A submersible's arm carries a camera in a dry, round housing. This part closes the rear, carries the camera and lets its cable in.

Datum: the rear end face of the housing tube.
- Tube: 190 mm outside, end face flat from 178 to 189 mm. Seal bore 176 mm for the first 12 mm, then a thread M174 × 2 from 13 to 26 mm deep.
- O-ring: 172 mm bore, 2.5 mm cord.
- Camera: stands on the inside, level with the datum. Two M6 × 12 screws, 58 mm to either side of the axis, through 4 mm ears; body 80 mm square.
- Cable connector: M20 × 1.5, 15 mm long, 58 mm below the axis.
- Sea pressure: 6.1 MPa.
- The tube is aluminium. Two band clamps hold it on the arm, and it can be turned in them.
- The camera must come out together with this part.
- 2 a year.

Everything but five holes is round, so the cap is turned from bar, then drilled and tapped in a jig. I use aluminium as in the tube, 6061-T6, so the two do not corrode each other.

The end is a flat disc, 24 mm thick. Taken as simply supported on the edge of the tube's bore, 88 mm in radius, 1.24 × 6.1 × (88 / 24)² gives about 100 MPa, which leaves room for the higher stress beside the connector's hole. A dome would save little at this size and would give the camera no flat to stand on.

The sea presses the rim onto the tube's end with 173 kN, some 55 MPa. So the thread only holds the cap at the surface, and 11 mm of it is enough. It may stop the cap at any angle, so the tube is turned in its bands until the camera stands upright.

Order along the spigot matters: the O-ring sits 5.5 mm in, ahead of the thread, in the larger bore, so it never crosses the tube's thread. The camera's screw holes are blind, with 9 mm of metal left behind them at the core drill's end. The outer corner is rounded to 18 mm.

The rim gives a spanner nothing to hold: only 6 mm of it is straight, and the connector must not serve as a handle. So the outer face has two blind holes for a pin spanner, 8 mm wide and 8 mm deep, opposite each other, 58 mm from the axis and 45° round from the camera's screws. There they keep 30 mm of metal or more to every other hole. They lie as far out as the connector's hole but leave 16 mm of the disc under them, so they weaken it less than that hole does.

The part in build123d (millimetres):

```python
"""Camera cap. z = 0 is its outer face and z runs into the housing, so the datum, the tube's end face, lies at z = 24; y is up."""

import math
from build123d import *

SIDES = (-1, 1)  # the two sides of the axis
COARSE = {3: 0.5, 4: 0.7, 5: 0.8, 6: 1, 8: 1.25, 10: 1.5, 12: 1.75, 16: 2, 20: 2.5, 24: 3}  # ISO 261 pitches
PORT_D = 20
CAMERA_R = 95
CAMERA_CAP = 24
UP, DOWN, AFT, FORE, STARBOARD, PORT = map(Vector, ((0, 0, 1), (0, 0, -1), (1, 0, 0), (-1, 0, 0), (0, 1, 0), (0, -1, 0)))
ON_BASE = (Align.CENTER, Align.CENTER, Align.MIN)


def aim(at, way, x=None):
    """A place at a point, with its z along a direction."""
    return Plane(Vector(at), x_dir=x, z_dir=Vector(way)).location


def outline(points, plane=Plane.XY):
    """A face through corners (u, v); a third number rounds the corner, or chamfers it if negative."""
    edges, ends = [], []
    for before, (u, v, *edge), after in zip(points[-1:] + points, points, points[1:] + points[:1]):
        at, size = Vector(u, v), edge[0] if edge else 0
        back, on = (Vector(*before[:2]) - at).normalized(), (Vector(*after[:2]) - at).normalized()
        half = math.radians(back.get_angle(on)) / 2
        run = size / math.tan(half) if size > 0 else -size
        ends.append((at + back * run, at + on * run))
        if size > 0:
            edges.append(Edge.make_three_point_arc(ends[-1][0], at + (back + on).normalized() * (size / math.sin(half) - size), ends[-1][1]))
        elif size:
            edges.append(Edge.make_line(*ends[-1]))
    edges += [Edge.make_line(a[1], b[0]) for a, b in zip(ends, ends[1:] + ends[:1]) if (a[1] - b[0]).length > 1e-6]
    return facing(edges, plane)


def facing(edges, plane):
    face = Face(Wire.combine(edges, 1e-5)[0])
    return plane * (face if face.normal_at().Z > 0 else -face)


def half_section(points):
    """Half the section of a round piece, as (radius, z)."""
    return outline(points, Plane.XZ)


def groove(radius, z, cord, way=1):
    """Corners of an O-ring groove at z in a shaft (way 1, going up) or a bore (way -1, going down), squeezed by a fifth."""
    floor, half = radius - way * 0.8 * cord, 0.65 * cord * way
    return [(radius, z - half), (floor, z - half), (floor, z + half), (radius, z + half)]


def holes(points, way, diameter, depth):
    with Locations(*(aim(p, way) for p in points)):
        Cylinder(diameter / 2, depth, align=ON_BASE, mode=Mode.SUBTRACT)


def tapped(points, way, diameter, depth, pitch=None):
    """Blind threads, drilled three pitches deeper."""
    pitch = pitch or COARSE[diameter]
    holes(points, way, diameter, depth)
    holes(points, way, round(diameter - pitch + 0.01, 1), depth + 3 * pitch)


CAMERA_THREAD = 174
CAMERA_FLOOR, CAMERA_SCREW, CAMERA_PORT = CAMERA_CAP, 58, (0, -58, 0)

r, seal = CAMERA_THREAD / 2, CAMERA_THREAD / 2 + 0.96
with BuildPart() as part:
    revolve(half_section([(0, 0), (CAMERA_R, 0, 18), (CAMERA_R, CAMERA_CAP), (seal, CAMERA_CAP), *groove(seal, CAMERA_CAP + 5.5, 2.5), (seal, CAMERA_CAP + 10, -0.5), (r - 1.5, CAMERA_CAP + 10), (r - 1.5, CAMERA_CAP + 14),
                     (r, CAMERA_CAP + 14), (r, CAMERA_CAP + 25, -1.5), (r - 9, CAMERA_CAP + 25), (r - 9, CAMERA_FLOOR), (0, CAMERA_FLOOR)]), Axis.Z)
    tapped([(side * CAMERA_SCREW, 0, CAMERA_FLOOR) for side in SIDES], DOWN, 6, 12)
    holes([CAMERA_PORT], UP, PORT_D, CAMERA_FLOOR)
    holes([(side * 41, side * 41, 0) for side in SIDES], UP, 8, 8)  # for a pin spanner, 58 from the axis

result = part.part
```
